This is the foot and housing of a small table-top robot arm. We need 300 a year. Positions are in mm from the shoulder axis (x to the rear, y across) and up from the plinth.

- Plinth: M10 bolts at x −35.5 and 96.5, y ±89.5; 6 mm pins at x 30.5, y ±89.5.
- Shoulder unit: its 107 mm flange seats at height 129, with an 80 mm pilot, ten M5 on a 96 mm circle and a 4 mm dowel at y −48. Its 60 mm square motor hangs down to height 15.
- Stop block: seats at height 133, 65 mm behind the axis, with M5 at ±22° and 5 mm dowels at ±11°.
- A flush panel closes each end: 147 × 125 × 3 mm, lower edge at 0.5, M3 at y ±68, heights 6.5 and 121.
- Sockets and leads need 80 mm between motor and rear panel.
- An earth point inside, M4.
- Loads: 74 N m about the axis, 71 N m tipping, and 9 kN on the stop block in a crash.
- Indoor use, visible surface.

Walls, roof, floor and feet can all share one section, so I extrude it in 6063-T6. 300 pieces of 183 mm take only 55 m of profile a year, and the open ends let the wiring in.

The feet are 25 mm thick: the M10 heads sink 10 mm and 15 mm stays under them. The ends lie 25.5 mm beyond the bolts. The roof is 15 mm. A 4 mm recess for the shoulder flange leaves 11 mm of thread for its M5 screws, over twice their diameter. The 6 mm floor clears the motor by 9 mm.

The hollow's corners have a 16 mm radius. With square corners, the lower panel screws would come out in the open space; the radius leaves about 3 mm of metal round them.

The stop block's two dowel holes are held to 0.012 mm in position, so that both dowels share the blow. Ten shallow grooves run along each side. Powder coat covers the outside, with seats, pin holes and earth point masked.

The part in CadQuery (millimetres):

```python
"""Base body."""

import math
import cadquery as cq

LEAD_IN = 0.5
PITCH = {3: 0.5, 4: 0.7, 5: 0.8, 6: 1, 8: 1.25}
TAP_DRILL = {3: 2.5, 4: 3.3, 5: 4.2, 6: 5, 8: 6.8}
CLEAR = {3: 3.4, 4: 4.5, 5: 5.5, 6: 6.6, 8: 9, 10: 11}
COUNTERBORE = {3: 6, 4: 8, 5: 9, 6: 11, 8: 14, 10: 17}
DRILL_POINT = 140
REAM_STOCK, REAM_RUN_OUT = 0.2, 1


def bolt_circle(diameter, count, start=0, x=0):
    angles = [math.radians(start + 360 * k / count) for k in range(count)]
    return [(x + diameter / 2 * math.cos(a), diameter / 2 * math.sin(a)) for a in angles]


def both_sides(xs, y):
    return [(x, side * y) for x in xs for side in (-1, 1)]


def polar(radius, angle):
    return radius * math.cos(math.radians(angle)), radius * math.sin(math.radians(angle))


BASE_FRONT, BASE_REAR, BASE_W, BASE_H = -61, 122, 156, 133
BASE_MID = (BASE_FRONT + BASE_REAR) / 2
BASE_WALL, BASE_FLOOR, BASE_ROOF, BASE_COVE = 7.5, 6, 15, 16
FOOT_W, FOOT_H, FOOT_CORNER = 200, 25, 5
FOOT_HOLES = both_sides((BASE_MID - 66, BASE_MID + 66), 89.5)  # four M10 cap screws to the table, 132 x 179
FOOT_COUNTERBORE = 10
FOOT_PINS, FOOT_PIN_D, FOOT_PIN_DEPTH = both_sides((BASE_MID,), 89.5), 6, 10  # H7 holes for the table's locating pins
GROOVES, GROOVE_FIRST, GROOVE_PITCH, GROOVE_W, GROOVE_DEPTH = 10, 35.5, 10, 2, 1
PANEL_T, PANEL_W, PANEL_H, PANEL_CORNER, PANEL_GAP = 3, 147, 125, 3, 0.5
PANEL_SCREWS = [(y, z) for y in (-68, 68) for z in (6.5, 121)]
PANEL_THREAD = 6.5
BASE_RECESS = 4
BASE_EARTH_AT = (0, 35)  # on the floor, under the shoulder's bore
JOINT_FLANGE_D = 107
JOINT_PILOT_D = 80
JOINT_RECESS_D = JOINT_FLANGE_D + 0.5
JOINT_PCD, JOINT_BOLTS = 96, 10
JOINT_HOLES = bolt_circle(JOINT_PCD, JOINT_BOLTS)
JOINT_DOWEL_AT = (0, -JOINT_PCD / 2)
JOINT_DOWEL_D = 4
JOINT_DOWEL_DEPTH = 6
DOWEL_DEPTH = 7
SHOULDER_Z = BASE_H - BASE_RECESS
BLOCK_HOLES = [polar(65, side * 22) for side in (-1, 1)]  # M5, for the stop block, whose lug stops the shoulder
BLOCK_DOWELS, BLOCK_DOWEL_D = [polar(65, side * 11) for side in (-1, 1)], 5


def point_length(d):
    return d / 2 / math.tan(math.radians(DRILL_POINT / 2))


def core_depth(size, depth):
    """Depth of the tap drill's full diameter under a thread of that depth."""
    return round(depth + 1.5 * PITCH[size] + 0.1, 1)


def stepped_hole(d, depth, core, core_end):
    """The cutter, pointing down from the origin."""
    return (
        cq.Workplane("XZ")
        .polyline([
            (0, 0), (d / 2, 0), (d / 2, -depth), (core / 2, -depth),
            (core / 2, -core_end), (0, -core_end - point_length(core)),
        ])
        .close()
        .revolve(360, (0, 0, 0), (0, 1, 0))
        .val()
    )


def tapped_hole(size, depth):
    return stepped_hole(size, depth, TAP_DRILL[size], core_depth(size, depth))


def reamed_hole(d, depth):
    return stepped_hole(d, depth, d - REAM_STOCK, depth + REAM_RUN_OUT)


def level(z):
    return cq.Workplane("XY", origin=(0, 0, z))


def drill(body, workplane, points, cutter):
    """Cut the body at each point, down from the workplane."""
    return body.copyWorkplane(workplane).pushPoints(points).cutEach(lambda loc: cutter.moved(loc), True)


BASE_ENDS = [
    cq.Plane(origin=(BASE_FRONT, 0, 0), xDir=(0, -1, 0), normal=(-1, 0, 0)),
    cq.Plane(origin=(BASE_REAR, 0, 0), xDir=(0, 1, 0), normal=(1, 0, 0)),
]
UNDERSIDE = cq.Plane(origin=(0, 0, 0), xDir=(1, 0, 0), normal=(0, 0, -1))


def panel_recess(end):
    """It runs out at the underside."""
    return (
        cq.Workplane(end)
        .center(0, PANEL_H + 2 * PANEL_GAP - BASE_H / 2)
        .rect(PANEL_W + 2 * PANEL_GAP, BASE_H)
        .extrude(-PANEL_T)
        .edges("|X")
        .fillet(PANEL_CORNER + PANEL_GAP)
    )


length = BASE_REAR - BASE_FRONT
on_floor = (False, True, False)

foot = (
    cq.Workplane("XY", origin=(BASE_FRONT, 0, 0))
    .box(length, FOOT_W, FOOT_H, centered=on_floor)
    .edges("|Z")
    .fillet(FOOT_CORNER)
)
cavity = (
    cq.Workplane("XY", origin=(BASE_FRONT, 0, BASE_FLOOR))
    .box(length, BASE_W - 2 * BASE_WALL, BASE_H - BASE_ROOF - BASE_FLOOR, centered=on_floor)
    .edges("|X")
    .fillet(BASE_COVE)
)
grooves = (
    cq.Workplane("YZ", origin=(BASE_FRONT, 0, 0))
    .pushPoints([(side * BASE_W / 2, GROOVE_FIRST + k * GROOVE_PITCH) for side in (-1, 1) for k in range(GROOVES)])
    .rect(2 * GROOVE_DEPTH, GROOVE_W)
    .extrude(length)
)
base = (
    cq.Workplane("XY", origin=(BASE_FRONT, 0, 0))
    .box(length, BASE_W, BASE_H, centered=on_floor)
    .union(foot)
    .cut(cavity)
    .cut(grooves)
)

for end in BASE_ENDS:  # the panels lie flush in both ends
    base = base.cut(panel_recess(end))
    base = drill(base, cq.Workplane(end).workplane(offset=-PANEL_T), PANEL_SCREWS, tapped_hole(3, PANEL_THREAD))

base = base.copyWorkplane(level(BASE_H)).pushPoints([(0, 0)]).hole(JOINT_RECESS_D, BASE_RECESS)
# a bore with a lead-in
base = (
    base.copyWorkplane(level(SHOULDER_Z))
    .pushPoints([(0, 0)])
    .cskHole(JOINT_PILOT_D, JOINT_PILOT_D + 2 * LEAD_IN, 90, BASE_ROOF)
)
base = base.copyWorkplane(level(BASE_H)).pushPoints(JOINT_HOLES + BLOCK_HOLES).hole(5, BASE_ROOF + 1)
base = drill(base, level(SHOULDER_Z), [JOINT_DOWEL_AT], reamed_hole(JOINT_DOWEL_D, JOINT_DOWEL_DEPTH))
base = drill(base, level(BASE_H), BLOCK_DOWELS, reamed_hole(BLOCK_DOWEL_D, DOWEL_DEPTH))
base = drill(base, cq.Workplane(UNDERSIDE), FOOT_PINS, reamed_hole(FOOT_PIN_D, FOOT_PIN_DEPTH))
base = (
    base.copyWorkplane(level(FOOT_H))
    .pushPoints(FOOT_HOLES)
    .cboreHole(CLEAR[10], COUNTERBORE[10], FOOT_COUNTERBORE, FOOT_H)
)
base = base.copyWorkplane(level(BASE_FLOOR)).pushPoints([BASE_EARTH_AT]).hole(4, BASE_FLOOR)

result = base
```
